- Large gear of a compound pair in a servo. Datum: the deck under the gears, on this gear's own axis.
- Driven by a pinion 9.0 mm away: 11 teeth, module 0.3, 20 degrees, shift +0.4, full teeth at heights 1.25 to 3.35. Ratio 49:11.
- Drives its own pinion, whose toothed spigot enters from above, heights 5.2 to 7.4: 10 teeth, module 0.4, shift +0.4, 4.12 mm over the tips.
- A fixed tower stands on the axis, 7.0 mm across at the deck, tapering 3 degrees a side to height 4.95. A thrust face on it lies at 5.2.
- Other gears: one below, top at 1.25; one 9.0 mm away, 7.3 mm across, from 3.35 up; one above, underside at 7.8.
- 0.12 N m at stall, 920 rpm, greased.
- 30,000 a year.

The teeth must run low, beside the tower, while the hub can only sit on top of it. That makes the wheel a cup turned upside down, 5.75 mm high, with the toothed rim at its mouth.

The bore is 7.5 mm and clears the tower by 0.34 mm at the mouth. The outside is 10 mm, which leaves 0.35 mm to the neighbouring gear. The floor is 2.2 mm thick, the full length of the spigot, and is broached to the spigot's tooth form, so torque does not rely on friction.

The rim has 49 teeth, 1.3 mm wide, and stays 0.4 mm from the gears above and below it. The tooth load is 0.12 / 0.00735 = 16 N. On so narrow a face that is about 1,030 MPa of contact stress between steel flanks. Brass would see about 830 MPa and yield, so I use 16MnCr5, hobbed and case-hardened.

CAD program (FreeCAD, mm):

```python
"""Second wheel. A cup that clears the tower, with the teeth on its rim.

The origin lies on the gear's axis at the cup's mouth, 1.65 above the deck; the floor is up.
"""

import math
import FreeCAD as App
import Part
from FreeCAD import Vector

UPPER_SEAM = 23.5
LEAD_IN = 0.3
DECK = UPPER_SEAM
PRESSURE_ANGLE, BACKLASH, THIN_BACKLASH = 20, 0.01, 0.05  # off a gear's tooth
WHEEL_2 = (0.3, 49, -0.4, THIN_BACKLASH)
PINION_2 = (0.4, 10, 0.4, BACKLASH)
FACE_1 = 1
FACE_2 = 1.3
OUTPUT_FACE = 4
STUB_2 = (4.1, 3.6)
CUP_D, CUP_BORE, CUP_FLOOR = 10, 7.5, 2.2
END_PLAY = 0.05
GEAR_GAP = 0.4
BUSH_FLANGE_T = 0.25
GEAR_1_Z = DECK + BUSH_FLANGE_T
WHEEL_2_Z = GEAR_1_Z + FACE_1 + GEAR_GAP
PINION_3_Z = WHEEL_2_Z + FACE_2 + GEAR_GAP
OUTPUT_Z = PINION_3_Z + END_PLAY
OUTPUT_TOP = OUTPUT_Z + OUTPUT_FACE
CUP_H = OUTPUT_TOP - WHEEL_2_Z


def polar(radius, angle):
    return Vector(radius * math.cos(angle), radius * math.sin(angle), 0)


def tip_diameter(gear):
    module, teeth, shift, _ = gear
    return module * (teeth + 2 + 2 * shift)


def gear_outline(gear, tip=None, root=None):
    """Involute teeth, the first on +x; tip and root give the diameters of a stub spline with the same flanks."""
    module, teeth, shift, backlash = gear
    pressure, pitch_r = math.radians(PRESSURE_ANGLE), module * teeth / 2
    base_r = pitch_r * math.cos(pressure)
    tip_r = (tip or tip_diameter(gear)) / 2
    root_r = root / 2 if root else pitch_r - module * (1.25 - shift)
    thickness = module * (math.pi / 2 + 2 * shift * math.tan(pressure)) - backlash

    def involute(radius):
        angle = math.acos(min(1, base_r / radius))
        return math.tan(angle) - angle

    def flank(middle, side, radius):
        return polar(radius, middle + side * (thickness / 2 / pitch_r + involute(pitch_r) - involute(radius)))

    step = 2 * math.pi / teeth
    radii = (root_r, (root_r + tip_r) / 2, tip_r)
    edges = []
    for middle in (k * step for k in range(teeth)):
        arcs = (
            [flank(middle, -1, r) for r in radii],
            [flank(middle, -1, tip_r), polar(tip_r, middle), flank(middle, 1, tip_r)],
            [flank(middle, 1, r) for r in reversed(radii)],
            [flank(middle, 1, root_r), polar(root_r, middle + step / 2), flank(middle + step, -1, root_r)],
        )
        edges += [Part.Arc(*points).toShape() for points in arcs]
    return Part.Face(Part.Wire(edges))


wheel = gear_outline(WHEEL_2).extrude(Vector(0, 0, FACE_2))
cup = Part.makeCylinder(CUP_D / 2, CUP_H)
cup = cup.makeChamfer(LEAD_IN, [e for e in cup.Edges if e.CenterOfMass.z > CUP_H - 0.01])
part = wheel.fuse(cup).removeSplitter()
part = part.cut(Part.makeCylinder(CUP_BORE / 2, CUP_H - CUP_FLOOR))
part = part.cut(gear_outline(PINION_2, *STUB_2).extrude(Vector(0, 0, CUP_H)))

result = part
Part.show(result)
```
